A mecanum wheel runs on nine free rollers, and this is the running layer of one of them. 864 are needed each year.

Interfaces, from the roller's middle:
- The layer covers 190 mm of a steel core, a barrel 52 mm across in the middle and 38 mm at its ends. The core has four grooves 4 mm wide, at ±15 and ±45 mm, with floors 44 mm across.
- The roller's axis passes 160 mm from the wheel's axle, at 45° to it.
- The wheel must roll as a 400 mm circle, and each roller must hand over to the next without a bump.

Duty:
- up to 18.4 kN on one roller, at up to 21 m/min, with sideways drive force;
- concrete floor indoors, with metal dust.

The layer must not creep or peel off the core.

Few elastomers carry 18.4 kN on so small a roller. I choose a hard polyurethane rubber of 60 Shore D, and cure it in a mould on the primed core. It then bonds over the whole barrel and fills the four grooves, which lock it lengthwise.

The outside follows from the wheel. In the middle the radius is 200 - 160 = 40 mm. Nine rollers each serve 20° to either side, where 160 cos 20° + 95 sin 20° / √2 + 0.97 r = 200 gives r = 27.5 mm at the ends. An arc joins the three points.

Over the last 6 mm at each end the surface falls away by another 0.6 mm, which spares the edge at the hand-over.

That leaves 14 mm of rubber at the crown and about 8 mm at the ends. It is thin for this load. I expect a squeeze of about 13 % at the crown, to be tested, and the wheel shouldn't stand loaded for long.

The part in CadQuery (millimetres):

```python
"""Roller tread. Polyurethane of 60 Shore D, cured on the core. The rated load squeezes it by 13 % at the crown and 16 % at most; from 55 off its middle the next roller shares the load."""

import cadquery as cq

SIDES = (-1, 1)
WHEEL_R = 200
ROLLER_ORBIT = 160
ROLLER_L = 190
ROLLER_END_R = 27.5
ROLLER_R = WHEEL_R - ROLLER_ORBIT
CORE_R = 26
CORE_END_R = 19
TREAD_EASE = (0.6, 6)  # the tread falls away by so much over this length at each end, which spares its edge at the hand-over
TREAD_KEYS, TREAD_KEY_W, TREAD_KEY_R = (-45, -15, 15, 45), 4, 22  # grooves in the core that the tread fills


def turned(*profile):
    """Revolves corners (radius, z) about z."""
    return cq.Workplane("XZ").polyline(profile).close().revolve(360, (0, 0), (0, 1))


def barrel(middle, end):
    return (
        cq.Workplane("XZ")
        .moveTo(end, -ROLLER_L / 2)
        .threePointArc((middle, 0), (end, ROLLER_L / 2))
        .lineTo(0, ROLLER_L / 2)
        .lineTo(0, -ROLLER_L / 2)
        .close()
        .revolve(360, (0, 0), (0, 1))
    )


def roller_outside():
    body = barrel(ROLLER_R, ROLLER_END_R)
    (ease, length), half = TREAD_EASE, ROLLER_L / 2
    end, start = ROLLER_END_R - ease, ROLLER_R - (ROLLER_R - ROLLER_END_R) * (1 - length / half) ** 2
    for s in SIDES:
        body = body.cut(turned((end, s * half), (ROLLER_R, s * half), (2 * start - end, s * (half - 2 * length))))
    return body


result = roller_outside().cut(barrel(CORE_R, CORE_END_R))
for z in TREAD_KEYS:
    low, high = z - TREAD_KEY_W / 2, z + TREAD_KEY_W / 2
    result = result.union(turned((TREAD_KEY_R, low), (CORE_R + 1, low), (CORE_R + 1, high), (TREAD_KEY_R, high)))
```
